Behind the brush chamber of a floor sweeper stands an upright 2 mm steel wall, stiffened near its foot by a level 2 mm steel strip that reaches 47 mm back from it; three of these parts, 135 mm apart, hold strip and wall square to each other from below. Scrap jammed by the brush can push the wall's lower edge, 66 mm under the strip, backward with 90 N. Measured from the corner under the strip, a rubber flap covers the wall from 44 mm down and an axle passes 62 mm back; the place is dusty, and 300 parts are needed a year.

The jam tries to fold the corner shut with 90 N x 66 mm = 5.9 Nm. A flat plate standing on edge is the simplest brace. It runs 40 mm down the wall, which stops 4 mm above the flap, and along the strip's full 47 mm, which stays 15 mm clear of the axle. Even if one gusset took the whole moment, its 40 x 2 mm root would see only 11 MPa.

I keep it at 2 mm like the sheets it joins, so that the welds heat both sides alike. The two tips are cut off blunt at 4 mm, since a feather edge would burn away under the torch. It is laser-cut S235, tumbled to take off the sharp edges, welded in and coated with the frame.

The part in CadQuery (millimetres):

```python
"""Apron gusset."""

import cadquery as cq

APRON_WIDTH = 47

result = (
    cq.Workplane("YZ", origin=(-1, 0, 0))
    .polyline([(0, 0), (0, -40), (4, -40), (APRON_WIDTH, -4), (APRON_WIDTH, 0)])
    .close()
    .extrude(2)
)
```
